In the wheel of a 59 kg indoor robot, this ring joins a solid tyre of 134 mm bore and 44 mm width to a bonded magnet ring of 115.95 mm outside diameter and 29.6 mm length. Two side covers, which hold the wheel's bearings, close it, each with a 115.95 mm spigot 4 mm long, a 3 mm flange and six M3 screws on a 126 mm circle; an O-ring 116 × 1.5 mm round each spigot must keep out water from wet floors. The wheel carries up to 290 N and 10 N m, and 400 rings are needed a year.

Both covers carry bearings, so their two seats must share one axis. I turn the ring from 6061-T6 tube: 134 mm outside for the tyre, 116 mm inside for magnets and spigots.

Its width is 38 mm. With a 3 mm flange on each side that makes 44 mm, flush with the tyre. The wheel turns in a slot of the chassis that leaves 3 mm beside the tyre's outer face; the cover's M3 button heads stand out 1.65 mm, so 1.35 mm stays clear. Door frames meet the robot's sides first, 18 mm outside the tyres.

A step of 118.4 mm diameter, 2 mm deep, at each end takes the O-ring. Against the spigot it leaves 1.23 mm for a 1.5 mm cord, a squeeze of 18%. The M3 threads lie between step and outside, with 2.3 and 2.5 mm of metal beside them, and are 8 mm deep.

The torque needs no key: 10 N m at a 58 mm radius is 172 N, spread over about 10,800 mm² of bond, or 0.016 MPa.

CAD program (CadQuery, mm):

```python
"""Rim."""

import math
import cadquery as cq

RIM_D, RIM_BORE, RIM_HALF = 134, 116, 19
HUB_PCD = 126
HUB_SCREWS = 6
HUB_THREAD = 8
HUB_GLAND_D = 118.4
HUB_GLAND_L = 2
LEAD_IN = 0.5


def on_circle(d, count, start=0):
    return [(d / 2 * math.cos(a), d / 2 * math.sin(a)) for a in (math.radians(start + 360 * k / count) for k in range(count))]


def turned(*outline):
    """Solid of revolution about z; the outline is given as (diameter, z)."""
    return cq.Workplane("XZ").polyline([(d / 2, z) for d, z in outline]).close().revolve(360, (0, 0, 0), (0, 1, 0))


def drilled(d, depth, thread=None, thread_depth=0):
    """Room of a blind hole from z = 0 downward, with the drill's point and its thread at the major diameter."""
    mouth = [(thread, 0), (thread, -thread_depth), (d, -thread_depth)] if thread else [(d, 0)]
    # the point's z is a length, so the drill's radius sets it
    return turned((0, 0), *mouth, (d, -depth), (0, -depth - d / 2 / math.tan(math.radians(59))))


HUB_HOLES = on_circle(HUB_PCD, HUB_SCREWS, 30)

half = [(RIM_BORE, RIM_HALF - HUB_GLAND_L - 0.3), (RIM_BORE + 0.6, RIM_HALF - HUB_GLAND_L), (HUB_GLAND_D, RIM_HALF - HUB_GLAND_L),
        (HUB_GLAND_D, RIM_HALF - 0.3), (HUB_GLAND_D + 0.6, RIM_HALF), (RIM_D - 2 * LEAD_IN, RIM_HALF), (RIM_D, RIM_HALF - LEAD_IN)]
rim = turned(*half, *[(d, -z) for d, z in reversed(half)])

hole = drilled(2.5, HUB_THREAD + 2, 3, HUB_THREAD).val()
for side in (1, -1):
    end = cq.Plane(origin=(0, 0, side * RIM_HALF), xDir=(1, 0, 0), normal=(0, 0, side))
    rim = rim.cut(cq.Workplane(end).pushPoints(HUB_HOLES).eachpoint(lambda loc: hole.moved(loc), True))

result = rim
```
